This is the front half of a recorder's timer case, taken off by hand to change six D cells. x is across, y up, z forward from the back of the case.

- Outline at the back: (±36, 0), (±40, 17), (±61.5, 25), (±78, 93), (±38, 106), widening 1° toward the joint. The rear half's flange is at z 42, with a soft 3 mm gasket on it.
- Cells: 34.2 mm, axes at (±17.4, 20), (±44.8, 41.4), (±52.9, 75.3), front ends at z 70. Three spring contacts, screwed on at (0, 20) and (±48.9, 58.3), join them in pairs.
- Five fixed pins with 4.4 mm heads and O-rings at z 77: (0, 44), (±25, 50), (±33.5, 65). A 1.5 mm plate slides under the heads, guided by a 3.2 mm push-in rivet at (12, 70).
- Selector knob: 12 mm, at (0, 94), ending at z 76.5, with a 3 mm sealing ring whose back is at z 61.

The instrument's hood is at z 84. Damp air; a push of 100 N from the front. 300 a year.

The contacts, cells and pins all need seats in exact places, so I mould the cover in ABS, with 2.5 mm walls and 1° of draft; the tool then repeats every seat.

The front face is at z 78.5, which leaves 6 mm inside for the contacts. Their bosses stand 5.5 mm in from the front, and posts at 7.3 mm keep the leaves from being pressed flat. Three pegs fill the gaps between the lower cells. The mouth flares over its first 5 mm, so the cover finds its way over six loose cells.

At the joint only a narrow ridge, 1.2 mm high, presses 1.1 mm into the gasket. The whole flat face would make the latch plate stiff to slide.

The knob stands in a recess 12 mm deep, with eight marks round it. The pin holes are 4.7 mm, with a bevel inside to lead in the O-rings. The rivet's hole is blind, so it cannot leak. The 100 N push is still to be tested.

CAD program (CadQuery, mm):

```python
"""Timer cover."""

from math import atan2, cos, degrees, radians, sin, tan
import cadquery as cq


def toward(start, length, angle):
    return (start[0] + length * cos(radians(angle)), start[1] + length * sin(radians(angle)))


def both(half):
    """The corners of a right half, then their mirror images."""
    return half + [(-x, *rest) for x, *rest in reversed(half) if x]


TIMER_DEEP = 78.5
WALL = 2.5
LIP = 3
TAPER = 1
CASE = both([(36, 0), (40, 17), (61.5, 25), (78, 93), (38, 106)])
JOINT_Z, GASKET_T = 42, 3  # both gaskets are soft closed-cell EPDM sponge, ASTM D1056 2A1: 25 kPa at a quarter of squeeze
RIDGE = (0.4, 1.8)
SQUEEZE = 1.1
LEAD_IN = 2  # the cover's mouth flares over the cells
RECESS, RECESS_DEEP = both([(24, 85), (42, 112)]), 12
CELL_PITCH = 34.8
LOW_CELL = (CELL_PITCH / 2, 20)
CELLS = both([LOW_CELL, toward(LOW_CELL, CELL_PITCH, 38), toward(toward(LOW_CELL, CELL_PITCH, 38), CELL_PITCH, 76.5)])
CHAIN = CELLS[3:] + CELLS[:3]  # from top left round to top right
LINKS = [((a[0] + b[0]) / 2, (a[1] + b[1]) / 2, degrees(atan2(b[1] - a[1], b[0] - a[0]))) for a, b in zip(CHAIN, CHAIN[1:])]
PEG_OUT, PEG_Z = 8.6, 20  # pegs over the gaps between the lower cells
SEAT_Z = 5.5
STOP_Z = 7.3
LATCH_PINS = both([(0, 44), (25, 50), (33.5, 65)])
RIVET_AT = (12, 70)
RIVET_D = 3.2
RIVET_DEEP = 8
PIN_HOLE = 4.7
KNOB_AT = (0, 94)


def outline(corners, z, radius):
    """A closed wire at z through corners (x, y), all rounded."""
    wire = cq.Wire.makePolygon([cq.Vector(x, y, z) for x, y in corners], close=True)
    return wire.fillet2D(radius, wire.Vertices())


def grown(corners, by):
    """The corners of an anticlockwise polygon whose sides have moved out."""
    points, moved = [cq.Vector(x, y, 0) for x, y in corners], []
    for a, b, c in zip(points[-1:] + points, points, points[1:] + points[:1]):
        m, n = ((q - p).normalized().cross(cq.Vector(0, 0, 1)) for p, q in ((a, b), (b, c)))
        moved.append((b + (m + n) * (by / (1 + m.dot(n)))).toTuple()[:2])
    return moved


def drafted(corners, z0, z1, draft, radius):
    """A prism that has its corners at z0, and narrows toward z1 by the draft angle."""
    end = grown(corners, -abs(z1 - z0) * tan(radians(draft)))
    return cq.Workplane(obj=cq.Solid.makeLoft([outline(corners, z0, radius), outline(end, z1, radius)], True))


def round_at(places, d, z0, z1, draft=0):
    """Bosses, pins or holes along z; d holds at z0."""
    height, way = abs(z1 - z0), cq.Vector(0, 0, z1 - z0)
    end = d - 2 * height * tan(radians(draft))
    if draft:
        piece = cq.Solid.makeCone(d / 2, end / 2, height, dir=way)
    else:
        piece = cq.Solid.makeCylinder(d / 2, height, dir=way)
    return (
        cq.Workplane(origin=(0, 0, z0))
        .pushPoints([place[:2] for place in places])
        .eachpoint(lambda loc: piece.moved(loc))
    )


COVER_Z, RIDGE_Z = JOINT_Z + GASKET_T + 0.1, JOINT_Z + GASKET_T - SQUEEZE
RIM_OUT = grown(CASE, LIP + 0.7)


def case_body(face, joint):
    """The outside of a case half, from its closed face to its joint."""
    return (
        drafted(CASE, face, joint, -TAPER, 3)
        .faces(">Z").edges().fillet(1.5)
        .union(drafted(RIM_OUT, joint, joint + WALL, TAPER, 3))
    )


def case_room(face, joint):
    return drafted(grown(CASE, -WALL), face - WALL, joint, -TAPER, 2).faces(">Z").edges().fillet(0.8)


def cell_seats(body, links, face, way):
    """Bosses for the contacts, stops that keep them from being pressed flat, and pointed pegs between the cells."""
    pegs = [toward((x, y), PEG_OUT, angle + 90) for x, y, angle in LINKS[1:4]]
    return (
        body
        .union(round_at(CELLS, 4, face + way * WALL, face + way * STOP_Z, draft=2))
        .union(round_at(links, 6, face + way * WALL, face + way * SEAT_Z, draft=2))
        .cut(round_at(links, 1.8, face + way * SEAT_Z, face + way * 0.9))
        .union(round_at(pegs, 4.2, face + way * WALL, face + way * PEG_Z, draft=0.5))
        .union(round_at(pegs, 3.8, face + way * PEG_Z, face + way * (PEG_Z + 4), draft=18))
    )


def recess(wall=0):
    return drafted(grown(RECESS, wall), TIMER_DEEP - RECESS_DEEP - wall, TIMER_DEEP + 1, -3, 2)


def cover_room():
    return (
        case_room(TIMER_DEEP, COVER_Z)
        .union(drafted(grown(CASE, LEAD_IN - WALL), COVER_Z, COVER_Z + 5, 20, 2))
        .cut(recess(WALL))
    )


ridge = drafted(grown(CASE, RIDGE[1]), COVER_Z, RIDGE_Z, 10, 3).cut(
    drafted(grown(CASE, RIDGE[0]), COVER_Z, RIDGE_Z, -10, 3)
)
cover = (
    case_body(TIMER_DEEP, COVER_Z)
    .cut(recess())
    .cut(cover_room())
    .union(ridge)
    .union(round_at([RIVET_AT], 7, TIMER_DEEP - WALL, TIMER_DEEP - RIVET_DEEP - 2, draft=TAPER))
    .cut(round_at([RIVET_AT], RIVET_D - 0.05, TIMER_DEEP, TIMER_DEEP - RIVET_DEEP))
)
cover = cell_seats(cover, LINKS[::2], TIMER_DEEP, -1)
for places, d in (([KNOB_AT], 12.8), (LATCH_PINS, PIN_HOLE)):
    cover = cover.cut(round_at(places, d, COVER_Z, TIMER_DEEP))
# lead-in for the O-rings
cover = cover.cut(round_at(LATCH_PINS, PIN_HOLE + 0.6, TIMER_DEEP - WALL, TIMER_DEEP - WALL + 0.5, draft=35))
# a tick for each place of the selector
ticks = (
    cq.Workplane(origin=(*KNOB_AT, TIMER_DEEP - RECESS_DEEP))
    .polarArray(7.8, 0, 360, 8)
    .box(1.6, 0.7, 0.8, combine=False)
)
cover = cover.cut(ticks)

result = cover
```
